Sixteen countersunk screws sit round each of a robot's two largest joints. They should be hidden and kept clean, yet a technician must get at them. We need a cover, 200 a year.

- Seat: a cylinder of 146.4 mm diameter and 13 mm width, 14 mm on the joint at the robot's foot. One side ends at a shoulder, the other at a 0.5 mm gap beyond which the next link turns.
- The screw heads lie 0.4 mm below the seat, in countersinks 12 mm across, centred 6.5 mm from the seat's edge at the gap.
- Three dowel slots, 8 mm wide, cut into the seat from the gap's side. They stand at three of its four quarters, each midway between two screws.
- The cover may stand no more than 1 mm above the seat and must never reach into the gap.
- It has to go on from the side after the joint is closed, since the links cannot be threaded through it.
- It carries no load, but is wiped and knocked.
- No screws of its own.

It must go on from the side, so it cannot be a closed ring. I use an open band of 0.5 mm stainless 304, which needs no paint and takes knocks.

The strip is laser-cut 12.8 mm wide, 0.1 mm short of the 13 mm seat at each edge, so it stays clear of the turning link. On the 14 mm seat a 0.6 mm feeler against the next link sets its place: pushed to the shoulder, it would bare 0.7 mm of each countersink. Its edges are brushed by hand.

Wrapping flat strip round the joint would strain its surface by 0.5 / 147 = 0.34 %, beyond the steel's elastic range, and its spring-back would peel the ends. The strip is therefore rolled to its radius first. One degree is left open, a seam of about 1.3 mm, where a blade can lift it. The seam goes at the quarter without a slot, midway between two screws, so that both ends have seat under them.

Transfer tape 0.05 mm thick holds it. Tape and band together stand 0.55 mm high, and the sunk heads leave the tape a level seat.

CAD program (CadQuery, mm):

```python
"""Large band. z runs along the joint's axis: the next link begins at z = 0, and the seat runs from z = -0.5 down to its shoulder."""

import cadquery as cq

JOINT_GAP, BAND_T = 0.5, 0.5
BAND_TAPE = 0.05  # transfer tape under each band

neck_r = 73.2
band_w = 13

BAND_SEAM = 1  # degrees left open

strip = (
    cq.Workplane("XZ")
    .moveTo(neck_r + BAND_TAPE + BAND_T / 2, -JOINT_GAP - band_w / 2)
    .rect(BAND_T, band_w - 2 * 0.1)
    .revolve(360 - BAND_SEAM, (0, 0, 0), (0, 1, 0))
)

result = strip
```
